A finger switches a hand-worn controller on and off with this part, pushing with about 2 N. It drives a slide switch on the circuit board: the switch body is 3.5 mm high, and its lever, 1.5 mm square, stands 2 mm above that and moves 2 mm between detents. Measured from the board's face, the case's deck begins at 5 mm and the outer surface is at 7.5 mm. The slot in the deck is 4.4 mm wide and 6.7 mm long, centred on the lever's travel. It should stay covered at both ends, so that dust and crumbs keep out. The part is dropped in from the inside, before the board. Volume is 100,000 a year.

The switch already has its detents and stops, so the slider only has to follow the lever. It is a small ABS moulding, parted at its flange.

The knob is 4 mm square and stands 1 mm above the outer surface, enough for a fingertip to catch. In a 6.7 mm slot it has 0.35 mm left at each end of the 2 mm travel. The switch therefore always reaches its detent before the slider touches the case.

Below the deck, a flange of 6 x 10 mm holds the slider in. With the slider 1 mm off centre, the flange still overlaps the slot's end by 0.65 mm, so the slot stays closed. The flange runs 0.1 mm above the switch body and 0.2 mm under the deck, which keeps it from tilting far. A pocket 1.7 mm square and 2.2 mm deep takes the lever with 0.1 mm of play a side.

The part in OpenSCAD (millimetres):

```openscad
// Power slider, in the middle of its travel along y. The board's face lies at z = 10.

$fn = 96;

DRAFT = 1; // degrees
BOARD_T = 1;
DECK_Z = 15;
KEY_FLANGE = 1;
SLIDER_W = 4;
SLIDER_TOP_Z = 18.5;
SLIDER_TRAVEL = 2;
CONTROL_Z = 9;
SLIDE_SWITCH = [3.6, 9, 3.5]; // JS202011CQN, lever on top
LEVER_W = 1.5;
LEVER_H = 2;

eps = 0.01;
low = CONTROL_Z + BOARD_T + SLIDE_SWITCH[2] + 0.1;

// A plate about z with rounded corners.
module flange(width, length, root, tip, radius) {
    translate([0, 0, root])
        linear_extrude(tip - root)
            offset(r = radius)
                square([width - 2 * radius, length - 2 * radius], center = true);
}

// A drafted block about z, width x length at its root, with a chamfered top.
// It reaches eps below its root, into the flange.
module block(width, length, root, tip, radius, taper, bevel) {
    top_r = radius - (tip - root) * tan(taper);

    hull()
        for (x = [-1, 1], y = [-1, 1])
            translate([x * (width / 2 - radius), y * (length / 2 - radius), 0])
                rotate_extrude()
                    polygon([
                        [0, root - eps],
                        [radius, root - eps],
                        [radius, root],
                        [top_r + bevel * sin(taper), tip - bevel * cos(taper)],
                        [top_r - bevel, tip],
                        [0, tip]
                    ]);
}

difference() {
    union() {
        flange(SLIDER_W + 2 * KEY_FLANGE, SLIDER_W + 2 * (SLIDER_TRAVEL + KEY_FLANGE),
               low, DECK_Z - 0.2, 1);
        block(SLIDER_W, SLIDER_W, DECK_Z - 0.2, SLIDER_TOP_Z, 0.5, DRAFT / 2, 0.3);
    }

    // Pocket for the switch's lever
    translate([-(LEVER_W + 0.2) / 2, -(LEVER_W + 0.2) / 2, low - eps])
        cube([LEVER_W + 0.2, LEVER_W + 0.2, LEVER_H + 0.2 + eps]);
}
```
